A stepper motor hangs under the deck of a laboratory sample changer and turns its hub by a toothed belt. This part carries the motor and lets the fitter tension the belt.

Datum: the motor's axis; z = 0 on the frame's seats, z up; x along the line to the hub; mm.

- Frame: four downward-facing seats, 6 across, at (±12, ±27), with pilots for 2.9 screws. The deck's underside is at z = 2.
- Motor: 42.3 square, below the seats; four M3 threads at (±15.5, ±15.5); a round spigot 22 across and 2 high on its upper face.
- Adjustment: ±1 along x.
- Belt: pulls the shaft along x with up to 40 N at z = 20.5.
- Dry, indoors.
- 3,000 a year.

A flat plate does the job, so it is laser-cut from galvanised steel and needs no bending or coating. At 2 mm thick it equals the motor's spigot, which sits flush in a 22.4 mm hole. Low button heads, 1.65 mm high, hold the motor from above and still clear the deck by 0.35 mm.

The belt's pull tips the plate with 40 × 20.5 = 820 N mm. Across the 24 mm between the screw rows that is 34 N a pair, or 17 N a screw.

The four frame holes are slots, 3.4 mm wide, that allow 1 mm of travel each way along the belt. Their screws lie beyond the motor's body, where a 9 mm washer has 1.3 mm to spare, so they can be tightened from below with the motor in place. This sets the outline at 42 × 64 mm.

CAD program (OpenSCAD, mm):

```openscad
// Motor plate. Here z = 0 is its lower face, on the motor; the frame's seats meet its upper face, at z = 2.

$fn = 96;

MOTOR_PLATE_T = 2;
TURN_TENSION = 1;
TURN_SCREWS = [for (x = [-15.5, 15.5], y = [-15.5, 15.5]) [x, y]];  // NEMA 17
TENSION_SCREWS = [for (x = [-12, 12], y = [-27, 27]) [x, y]];

module rect(u0, u1, v0, v1, r) {
    offset(r = r)
        offset(delta = -r)
            translate([u0, v0])
                square([u1 - u0, v1 - v0]);
}

module discs(spots, d) {
    for (spot = spots)
        translate(spot)
            circle(d = d);
}

module slots(spots, d, travel) {
    for (spot = spots)
        translate(spot)
            hull()
                for (x = [-travel, travel])
                    translate([x, 0])
                        circle(d = d);
}

linear_extrude(height = MOTOR_PLATE_T)
    difference() {
        rect(-21, 21, -32, 32, 3);
        circle(d = 22.4);
        discs(TURN_SCREWS, 3.4);
        slots(TENSION_SCREWS, 3.4, TURN_TENSION);
    }
```
